Two floors a year are needed for a mine inspection vehicle, to close its belly and carry valves and batteries in wet air. Measured in mm from the middle of the upper face's fold line, the level part runs 445 forward to a cross beam, between walls 597.6 apart up to 165 and then narrowing to 478.5; the rear part climbs at 42 degrees, 597.6 wide up to 272 and then narrowing to 428 at a rim at 455. M5 screws hold 2 kg batteries at 217 and 413 forward, 158 out, and valve blocks centred 75 and 205 up the slope, 192 out: two each, 63 either side of centre, the outer 7.5 lower and the inner higher on the left, reversed on the right. Hose grommets for 35 mm holes sit at 110/275, 100/60 and 50/60 forward/out, at 345/150 up the slope, and on the left at 428/150. Underneath, 150 out, welded feet 125 long bring 1.3 kN a side. On top, 108 out on each side, an upright sheet is welded on lengthwise, from the cross beam back past the fold; batteries and valve blocks stand outside these two.

The floor has to join a level and a sloping part, stay tight at the walls and survive wet air. I cut it by laser from 304 sheet and fold it once. One sheet saves a weld across the belly, and the fold stiffens it.

The sheet is 1.5 mm thick. The area is about 0.5 m², so every further 0.5 mm would add 2 kg, while the 1.3 kN from below arrives through long feet and not at a point. The outline follows the walls, so they can be stitched along its edges.

All holes are cut in the flat: nine of 35 mm for the grommets and twelve of 5.5 mm for the M5 screws. I add six 10 mm drains, because water that gets in would otherwise stand on the level part: 40 and 410 mm forward of the fold, on the centre line and 200 mm out on each side. Two on the centre line alone would empty only the middle: the upright sheets part off the side bays, where the batteries and valves are, and leave them just a 2 mm gap at the fold, which coal dust can clog. The open edges are broken by 0.2 mm, since fitters reach in past them.

The model, in CadQuery:

```python
"""Floor. x points forward, y to the left and z up; the middle of the upper face's fold line lies at x = -1110, y = 0, z = 615."""

import math
import cadquery as cq


def cos(degrees):
    return math.cos(math.radians(degrees))


def tan(degrees):
    return math.tan(math.radians(degrees))


CLEAR = {3: 3.4, 4: 4.5, 5: 5.5, 6: 6.6, 8: 9, 10: 11, 12: 12.5, 16: 16.5, 32: 32.5, 45: 45.5}
GROMMET_HOLE = 35
FLOOR_Z, FLOOR_T = 615, 1.5
BULKHEAD_X = -665
SLOPE_X, SLOPE_ANGLE, SLOPE_LENGTH = -1110, 42, 455  # the floor rises toward the tail
HALF_WIDTH, SHOULDER_X, TAPER = 300, -945, 12  # the flanks run in from the shoulder to the nose
WALL_T = 1.2
EDGE_BREAK = 0.2  # on the open edges of large sheets and tubes, which are brushed; small ones are tumbled
MANIFOLD_ROWS, MANIFOLD_Y = (75, 205), 192
GALLERY_PITCH = 15
BATTERY_X = -795
BATTERY_Y = 158


def flank(x, out=0):
    """A point on the left flank's outer face, or that far outside it."""
    if x == SHOULDER_X:
        return (x + out * tan(TAPER / 2), HALF_WIDTH + out)
    return (x, min(HALF_WIDTH + out, HALF_WIDTH + out / cos(TAPER) - (x - SHOULDER_X) * tan(TAPER)))


def both_sides(points):
    return [(x, side * y) for x, y in points for side in (1, -1)]


def facet_plate(half):
    """A flat of the folded sheet, from the corners of its left half; its upper face lies at the floor's height."""
    corners = half + [(x, -y) for x, y in half[::-1]]
    return cq.Workplane("XY", origin=(0, 0, FLOOR_Z)).polyline(corners).close().extrude(-FLOOR_T)


front, shoulder, knee = (flank(x, -WALL_T) for x in (BULKHEAD_X, SHOULDER_X, SLOPE_X))
half_width = knee[1]
setback = FLOOR_T * tan(SLOPE_ANGLE / 2)  # the bend's inner radius is one thickness

FLOOR_GROMMETS = both_sides([(-1000, 275), (-1010, 60), (-1060, 60)])  # support, swing, leg
SLOPE_GROMMETS = both_sides([(SLOPE_X - 345, 150)]) + [(SLOPE_X - 428, 150)]  # only the left side has a way to the reel
BATTERY_SCREWS = both_sides([(BATTERY_X + x, BATTERY_Y) for x in (-98, 98)])
MANIFOLD_SCREWS = [
    (SLOPE_X - row + i * GALLERY_PITCH / 2, side * MANIFOLD_Y + i * 63)
    for side in (1, -1)
    for row in MANIFOLD_ROWS
    for i in (-1, 1)
]

flat = (
    facet_plate([front, shoulder, (SLOPE_X + setback, half_width)])
    .edges("#Z and (not <X)")
    .chamfer(EDGE_BREAK)
    .pushPoints(FLOOR_GROMMETS)
    .hole(GROMMET_HOLE)
    .pushPoints(BATTERY_SCREWS)
    .hole(CLEAR[5])
    .pushPoints([(x, y) for x in (-700, -1070) for y in (-200, 0, 200)])  # drains, for the middle and both side bays
    .hole(10)
)

# the slope is drawn level with the floor, then turned up about the fold line
slope = (
    facet_plate([(SLOPE_X - setback, half_width), (SLOPE_X - 272, half_width), (SLOPE_X - SLOPE_LENGTH, 214)])
    .edges("#Z and (not >X)")
    .chamfer(EDGE_BREAK)
    .pushPoints(SLOPE_GROMMETS)
    .hole(GROMMET_HOLE)
    .pushPoints(MANIFOLD_SCREWS)
    .hole(CLEAR[5])
    .rotate((SLOPE_X, 0, FLOOR_Z), (SLOPE_X, 1, FLOOR_Z), SLOPE_ANGLE)
)

bend = (
    cq.Workplane("YZ", origin=(SLOPE_X + setback, 0, FLOOR_Z))
    .center(0, -FLOOR_T / 2)
    .rect(2 * half_width, FLOOR_T)
    .revolve(SLOPE_ANGLE, (0, 1.5 * FLOOR_T, 0), (1, 1.5 * FLOOR_T, 0))
)

result = flat.union(bend).union(slope)
```
